- Links a servo's output shaft to the potentiometer beneath it, so that the sensor follows without play.
- Datum: lower end of the output shaft, z up, sizes in mm.
- Above: a slot with round ends in the steel shaft, 2.3 x 1.2 and 1.8 deep. The coupler is fitted here first and stays.
- Below: the potentiometer's shaft, 2.0 across with a flat 0.5 deep, ends at z = -1.2. With the servo at neutral, the flat faces the slot's end that lies away from the output shaft's stop pin. Its fixed bush, 5 across, ends at z = -3.4. The sensor is pushed in from below, by hand.
- The room around is 5.0 across.
- Turns 80° each way, against the sensor's friction only. No side load should reach the sensor.
- 20,000 a year.

Any slack here becomes an error in position, yet both joints must go together by hand or with a light press. Acetal is springy and slippery, and injection moulding gives both ends in one shot.

The upper end is a blade, 1.6 mm high and 0.09 mm larger each way than the steel slot. Grooves along its flat sides leave narrow lands, which crush as the blade goes in and take up the play. It presses in as far as the shoulder of the cup. It also fits half a turn round, which would set the sensor 180° out, so the press must hold the cup on a D-shaped peg and the output shaft by its stop pin.

The cup is 3.8 mm across and 3.1 mm high, which leaves 0.3 mm above the sensor's bush. Its D-shaped hole is 0.08 mm smaller than the shaft, and a 0.5 mm slit divides it into two jaws. They are short and stout: the shaft spreads each by 0.04 mm close to its root, where it gives only about 0.001 mm per newton, so they grip with an estimated 40 N. At a friction of 0.2 the shaft slides in with 2 x 0.2 x 40 = 16 N, still a push by hand. The sensor's shaft takes these 16 N lengthwise as it goes in, so its data sheet must allow them. A cone at the mouth guides the shaft in. It enters 1.9 mm deep and stops short of the hole's end, so it never bottoms there.

The part in OpenSCAD (millimetres):

```openscad
// Coupler. z = 0 is the cup's mouth, 3.1 below the output shaft's end. Its blade is pressed into that shaft up to the shoulder; the potentiometer's flatted shaft slides into its jaws

$fn = 96;
eps = 0.01;

GEAR_CHAMFER = 0.15;
BLADE_L = 2.3;  // socket of the coupler's blade
BLADE_T = 1.2;
BLADE_H = 1.6;
CRUSH = 0.09;  // the blade is fluted, and its lands crush so that it has no play
FLUTE_D = 0.24;
FLUTE_PITCH = 0.5;
POT_SHAFT_D = 2;
POT_FLAT = 0.5;
COUPLER_D = 3.8;
COUPLER_H = 3.1;
COUPLER_DEPTH = 2.3;
COUPLER_SLIT = 0.5;  // its two jaws grip the flatted shaft with about 40 N, so that the sensor has no play
COUPLER_GRIP = 0.08;

// The potentiometer's D-shaft.
module flatted(diameter) {
    difference() {
        circle(d = diameter);
        translate([diameter / 2, 0])
            square([2 * POT_FLAT, diameter], center = true);
    }
}

// The fluted blade, from z = 0 up, with a root that sinks into the cup.
module blade() {
    length = BLADE_L + CRUSH;
    thickness = BLADE_T + CRUSH;
    difference() {
        hull()
            for (side = [-1, 1])
                translate([side * (length - thickness) / 2, 0, -eps]) {
                    cylinder(d = thickness, h = BLADE_H - GEAR_CHAMFER + eps);
                    cylinder(r = thickness / 2 - GEAR_CHAMFER, h = BLADE_H + eps);
                }
        for (x = [-1, 0, 1], y = [-0.5, 0.5])
            translate([x * FLUTE_PITCH, y * thickness, -2 * eps])
                cylinder(d = FLUTE_D, h = BLADE_H + 3 * eps);
    }
}

difference() {
    union() {
        cylinder(d = COUPLER_D, h = COUPLER_H);
        translate([0, 0, COUPLER_H])
            blade();
    }
    translate([0, 0, -eps]) {
        linear_extrude(COUPLER_DEPTH + eps)
            flatted(POT_SHAFT_D - COUPLER_GRIP);
        translate([-COUPLER_SLIT / 2, -COUPLER_D, 0])
            cube([COUPLER_SLIT, 2 * COUPLER_D, COUPLER_DEPTH + eps]);
        cylinder(
            r1 = POT_SHAFT_D / 2 + GEAR_CHAMFER + eps,
            r2 = POT_SHAFT_D / 2 - POT_FLAT,
            h = POT_FLAT + GEAR_CHAMFER + eps
        );
    }
}
```
